Holds 10 L of crop spray under a drone's body. From the machine's centre on the floor: x sideways, y rearward, z up, in mm.

- Leg clamps: 19 wide tabs carry it from below, M4 at (±108, -56 and 44), z = 205. Legs lean inward there.
- Battery tray with 4.2 kg pack: on top at z = 257, M4 at (±77, -68 and 96).
- Pump and flow meter: five M4 on a rear face through (y 190, z 178) and (y 88, z 80), within x = ±49.
- Radar: two M4 at (±15, -189, 183), on a face 22° from level.
- Hose tee: M4 below, at (-48, -16, 80).
- Screw caps: 68 neck up at (0, -192), mouth z = 286; 30 neck down at (0, 50), mouth z = 62; pitch 6.
- Spills must not reach the pack.
- Full thrust: 24 m/s².
- 2,000 a year.

The filler sits far ahead of the belly, so the tank needs a long nose. Blow moulding would stretch the wall thin there. I mould it rotationally in HDPE, which resists crop chemicals and gives an even 3 mm wall.

The mould parts through both necks, so their threads, 1.3 turns and 2.5 mm deep, need no loose cores. The mouths are cut open afterwards, which leaves a 50 mm filler opening.

Flat faces meet in rounded edges, so that powder reaches every corner: a level deck for the tray, a rear slope for the pump and a chin for the radar. Four pockets, 38 mm wide at the back, let the leg clamps in under ledges at z = 205, so the full tank rests on them instead of hanging from screws. The mould opens sideways, along the pockets' side walls. Without draft the HDPE would shrink tight onto the mould there, so each wall opens outward by 2°, which is 1.3 mm over the 38 mm depth. The ledges stay level to seat the clamps: the pockets are open below, so the HDPE can't close on the mould from there.

Sixteen 10 mm holes take blind threaded bosses. A rounded ridge across the nose, 100 mm long, turns spills away from the pack. The volume is to be checked by filling.

CAD program (CadQuery, mm):

```python
"""Tank."""

import math
import cadquery as cq

LEG_MID = -6
LEG_HALF = 50
TANK_WALL, TANK_EDGE = 3, 10
TANK_LEVELS = [(257, (108, 135, 160, 140, 148)), (178, (133, 148, 190, 158, 180)), (125, (116, 108, None, 126, 156)), (80, (76, 36, 88, 66, 112))]  # from the deck to the underside: height, then the distance to the side, front, rear, front corner and rear corner faces
TANK_TOP, TANK_BOTTOM = TANK_LEVELS[0][0], TANK_LEVELS[-1][0]
FILLER_Y, NOSE_TOP, NOSE_R, NOSE_CHIN, NOSE_SLOPE = -192, 268, 50, (-170, 176), 22
BEAD_AT, BEAD_D, BEAD_HALF = (-139, 262), 20, 50
FILLER_D = 68
OUTLET_Y = 50
OUTLET_D = 30
NECK_H, NECK_PITCH, NECK_DEPTH, NECK_FLANK, NECK_PLAY, NECK_TURNS, NECK_THREAD_END, NECK_START = 18, 6, 2.5, 15, 0.5, 1.3, -5, 20  # both necks' container thread: one whole turn bears, and the cap's chamfered lead runs free
LEDGE_X, LEDGE_Z, MOUNT_X = 95, 205, 108
POCKET_DRAFT = 2  # the pockets' side walls open outward, so that the shrinking tank lets go of the mould
BOSS_D = 10
FILLER_ROOM = 2
OUTLET_ROOM = 1.7
TRAY_SCREWS = [(x, y) for y in (-68, 96) for x in (-77, 77)]
RADAR_SCREW_X = 15
RADAR_NUT_Y = 20
PUMP_FEET = [(x, y) for y in (-8, 38) for x in (-32, 32)]
LINE_X = 64
METER_Y = 32
MAIN_TEE = (-48, -16)


def slope(degrees):
    return math.tan(math.radians(degrees))


def polar(r, degrees):
    return r * math.cos(math.radians(degrees)), r * math.sin(math.radians(degrees))


def pos(x, y, z=0):
    return cq.Location((x, y, z))


def spin(degrees):
    return cq.Location((0, 0, 0), (0, 0, 1), degrees)


def rod(a, b, d):
    way = cq.Vector(b) - cq.Vector(a)
    return cq.Workplane(obj=cq.Solid.makeCylinder(d / 2, way.Length, cq.Vector(a), way))


def post(at, z0, z1, d):
    return rod((*at, z0), (*at, z1), d)


def creases(part):
    """The edges at which two faces meet at an angle, from the lowest up."""
    shape = part.val()

    def folded(edge):
        middle = edge.positionAt(0.5)
        faces = edge.ancestors(shape, "Face").Faces()
        return faces[0].normalAt(middle).dot(faces[-1].normalAt(middle)) < 0.995

    return sorted(filter(folded, shape.Edges()), key=lambda edge: [round(v, 1) for v in edge.positionAt(0.5).toTuple()][::-1])


O = (0, 0)
OVER = cq.Location((0, 0, 0), (1, 0, 0), 180)
FACING = [((0, 180), 0), ((270,), 1), ((90,), 2), ((225, 315), 3), ((45, 135), 4)]  # directions of a plan's five sizes


def facet(angle, upper, lower):
    """The plane that faces that way through two (distance, height) points."""
    return cq.Plane(
        origin=(*polar(upper[0], angle), upper[1]),
        xDir=(*polar(1, angle - 90), 0),
        normal=(*polar(upper[1] - lower[1], angle), lower[0] - upper[0]),
    )


def faceted(core, planes, wall):
    """The solid behind the planes, with rounded edges, less a wall."""
    for plane in planes:
        core = core.cut(cq.Workplane(plane).workplane(offset=-TANK_EDGE).rect(1000, 1000).extrude(1000))
    shells = core.solids().val().shell(None, TANK_EDGE - wall).Shells()
    outside = max(shells, key=lambda shell: shell.BoundingBox().DiagonalLength)
    return cq.Workplane(obj=cq.Solid.makeSolid(outside))


def ridge(neck, turns):
    """A neck's right-hand thread, turn by turn."""
    r, lean = neck / 2, slope(NECK_FLANK)
    half = (NECK_PITCH - NECK_PLAY) / 4 + NECK_DEPTH / 2 * lean
    low, high = -0.5, NECK_DEPTH
    section = [(r + low, low * lean - half), (r + high, high * lean - half), (r + high, half - high * lean), (r + low, half - low * lean)]
    tooth = cq.Wire.makePolygon([cq.Vector(x, 0, z) for x, z in section], close=True)
    starts = [*range(1, math.ceil(turns)), turns]
    return [
        cq.Solid.sweep(tooth, [], cq.Wire.makeHelix(NECK_PITCH, (start - k) * NECK_PITCH, r), True, True)
        .moved(pos(0, 0, NECK_THREAD_END - start * NECK_PITCH) * spin(NECK_START - 360 * (start % 1)))
        for k, start in enumerate(starts)
    ]


FILLER = pos(0, FILLER_Y, NOSE_TOP + NECK_H + FILLER_ROOM)
OUTLET = pos(0, OUTLET_Y, TANK_BOTTOM - NECK_H - OUTLET_ROOM) * spin(35) * OVER
CHIN = cq.Plane(origin=(0, *NOSE_CHIN), xDir=(1, 0, 0), normal=(0, -slope(NOSE_SLOPE), -1))
REAR_SLOPE = facet(90, (TANK_LEVELS[1][1][2], TANK_LEVELS[1][0]), (TANK_LEVELS[3][1][2], TANK_BOTTOM))
PUMP_SEAT = cq.Location(REAR_SLOPE) * pos(0, 62)  # y runs down the slope
METER_EYE = (LINE_X - 15, METER_Y - 17)
TANK_NUTS = {  # z points out of the tank
    "mount": [pos(x, LEG_MID + y, LEDGE_Z) * OVER for x in (MOUNT_X, -MOUNT_X) for y in (-LEG_HALF, LEG_HALF)],
    "tray": [pos(*at, TANK_TOP) for at in TRAY_SCREWS],
    "pump": [PUMP_SEAT * pos(*at) for at in [*PUMP_FEET, METER_EYE]],
    "radar": [cq.Location(CHIN) * pos(x, RADAR_NUT_Y) for x in (-RADAR_SCREW_X, RADAR_SCREW_X)],
    "tee": [pos(*MAIN_TEE, TANK_BOTTOM) * OVER],
}


def tank_body(wall):
    """The tank as a solid, or the room inside it."""
    belly = [cq.Plane(origin=(0, 0, TANK_TOP)), cq.Plane(origin=(0, 0, TANK_BOTTOM), normal=(0, 0, -1))]
    for angles, k in FACING:
        line = [(plan[k], z) for z, plan in TANK_LEVELS if plan[k]]
        belly += [facet(a, upper, lower) for a in angles for upper, lower in zip(line, line[1:])]
    r = NOSE_R - TANK_EDGE
    front, rear = (r - 5, FILLER_Y - r), (r + 26, -20)
    outline = cq.Sketch().polygon([front, rear, (-rear[0], rear[1]), (-front[0], front[1]), front]).vertices().fillet(r - 2)
    snout = cq.Workplane(origin=(0, 0, NOSE_TOP)).placeSketch(outline).extrude(120 - NOSE_TOP, taper=-8)
    nose = [
        cq.Plane(origin=(0, 0, NOSE_TOP)),
        CHIN,
        cq.Plane(origin=(0, -100, 0), normal=(0, 1, 0)),
        cq.Plane(origin=(0, FILLER_Y + NOSE_R, NOSE_TOP), normal=(0, 1, 2)),
    ]
    block = cq.Workplane().box(400, 400, 300, centered=(True, True, False))
    body = faceted(block, belly, wall).union(faceted(snout, nose, wall))
    body = body.newObject(creases(body)).fillet(6 + wall)
    for y in (LEG_MID - LEG_HALF, LEG_MID + LEG_HALF):  # a ledge over each clamp
        (x0, w0), (x1, w1) = [(x, 19 + wall + (x - LEDGE_X) * slope(POCKET_DRAFT)) for x in (LEDGE_X - wall, 170)]  # half widths at the back and outside
        pocket = (
            cq.Workplane(origin=(0, 0, 40))
            .polyline([(x0, y - w0), (x1, y - w1), (x1, y + w1), (x0, y + w0)])
            .close()
            .extrude(LEDGE_Z + wall - 40)
            .edges()
            .fillet(5 + wall)
        )
        body = body.cut(pocket).cut(pocket.mirror("YZ"))
    body = body.newObject(creases(body)).fillet(6 - wall)
    body = body.union(post((0, FILLER_Y), NOSE_TOP - 10, NOSE_TOP + NECK_H - wall, FILLER_D - 2 * wall))
    body = body.union(post((0, OUTLET_Y), TANK_BOTTOM + 10, TANK_BOTTOM - NECK_H + wall, OUTLET_D - 2 * wall))
    body = body.newObject(creases(body)[1:-1]).fillet(1 + wall)
    bead = rod((wall - BEAD_HALF, *BEAD_AT), (BEAD_HALF - wall, *BEAD_AT), BEAD_D - 2 * wall)
    return body.union(bead.edges("%CIRCLE").fillet(BEAD_D / 2 - 1 - wall))  # turns what is spilt away from the battery


def neck_threads():
    return [turn.moved(cap) for cap, neck in ((FILLER, FILLER_D), (OUTLET, OUTLET_D)) for turn in ridge(neck, NECK_TURNS)]


boss = post(O, 1, -TANK_WALL - 1, BOSS_D).val()

result = (
    tank_body(0)
    .union(cq.Workplane().newObject(neck_threads()))
    .cut(tank_body(TANK_WALL))
    .cut(post((0, FILLER_Y), NOSE_TOP + NECK_H + 1, NOSE_TOP + NECK_H - 8, 50))
    .cut(post((0, OUTLET_Y), TANK_BOTTOM - NECK_H - 1, TANK_BOTTOM - NECK_H + 8, 22))
    .cut(cq.Workplane().newObject([boss.moved(place) for places in TANK_NUTS.values() for place in places]))
)
```
